One gear drives both jaws of a robot gripper, through racks on opposite sides. Its seat on the drive shaft is z = 0.

- Racks: module 1, 20° pressure angle, reference lines 8.3 mm from the axis, at z = 9 to 15.
- 325° of turn must move each jaw 45 mm.
- Shaft: 5.98 mm, ending at z = 15.5, with a flat 2.5 mm from its axis that starts at z = 2.5.
- A driving tongue crosses the shaft's foot: 6.9 mm wide, 1.8 mm high, 13 mm long. The shaft's flat faces square to the tongue's length.
- Free space: 21 mm diameter, up to z = 17.
- Torque: 1.2 N m in normal work, 3 N m at times, in both directions.
- Greased; must come off for service.
- Quantity: 300 a year.

The travel sets the size: 45 mm in 5.67 rad needs a radius of 7.9 mm, so 16 teeth of module 1. The racks' lines at 8.3 mm call for a profile shift of 0.3, which also keeps so small a gear from being undercut.

At 3 N m each rack takes 188 N. Over 6 mm of contact that is about 80 MPa at the tooth root, comfortable for C45. The teeth are 7.5 mm long and overlap the rack at both edges.

Three features share the work on the shaft. The reamed 6 mm bore centres the gear, a 7 mm slot takes the torque from the tongue, and an M4 set screw on the flat only keeps it on. The screw needs a hub, 13 mm across and 8 long. That is less than the 14.1 mm root diameter, so the hob runs out freely over it.

The model, in build123d:

```python
"""Pinion."""

import math
from build123d import *

M4 = 4
MODULE, TEETH, SHIFT, BACKLASH, PRESSURE_ANGLE = 1, 16, 0.3, 0.06, 20
PITCH_R = MODULE * TEETH / 2
SHAFT_D = 6
TONGUE = 7
TONGUE_DEPTH = 2
SET_SCREW_AT = 5
PINION_HUB_D = 13
PINION_HUB = 8
PINION_FACE = 7.5


def disc(diameter, start, end, at=((0, 0),), plane=Plane.XY, mode=Mode.ADD):
    with Locations(*[plane.offset((start + end) / 2) * Pos(*point) for point in at]):
        Cylinder(diameter / 2, abs(end - start), mode=mode)


def bore(diameter, start, end, at=((0, 0),), plane=Plane.XY):
    disc(diameter, start, end, at, plane, Mode.SUBTRACT)


def block(x, y, z, mode=Mode.ADD):
    """A box between pairs of coordinates."""
    with Locations(tuple(sum(span) / 2 for span in (x, y, z))):
        Box(*(abs(b - a) for a, b in (x, y, z)), mode=mode)


PINION_LENGTH = PINION_HUB + PINION_FACE
PINION_TIP_R, PINION_ROOT_R = PITCH_R + MODULE * (1 + SHIFT), PITCH_R - MODULE * (1.25 - SHIFT)


def pinion_tooth():
    """One involute tooth, pointing along +x."""
    pressure = math.radians(PRESSURE_ANGLE)
    base = PITCH_R * math.cos(pressure)
    half = (math.pi * MODULE / 2 + 2 * SHIFT * MODULE * math.tan(pressure) - BACKLASH) / (2 * PITCH_R) + math.tan(pressure) - pressure
    flank = []
    for k in range(6):
        radius = base + (PINION_TIP_R - base) * k / 5
        roll = math.acos(base / radius)
        flank.append(Vector(radius, 0).rotate(Axis.Z, math.degrees(half - math.tan(roll) + roll)))
    other = [Vector(p.X, -p.Y) for p in flank]
    with BuildSketch() as tooth:
        with BuildLine():
            Spline(*flank)
            ThreePointArc(flank[-1], (PINION_TIP_R, 0), other[-1])
            Spline(*other)
            Polyline(other[0], other[0] * 0.8, flank[0] * 0.8, flank[0])
        make_face()
    return tooth.sketch


with BuildPart() as pinion:
    disc(PINION_HUB_D, 0, PINION_HUB)
    with BuildSketch(Plane.XY.offset(PINION_HUB)):
        Circle(PINION_ROOT_R)
        with PolarLocations(0, TEETH):
            add(pinion_tooth())
    extrude(amount=PINION_FACE)
    bore(SHAFT_D, 0, PINION_LENGTH)
    block((-TONGUE / 2, TONGUE / 2), (-PINION_HUB_D, PINION_HUB_D), (0, TONGUE_DEPTH), Mode.SUBTRACT)
    bore(M4, 0, PINION_HUB_D, [(0, SET_SCREW_AT)], Plane.YZ)

result = pinion.part
```
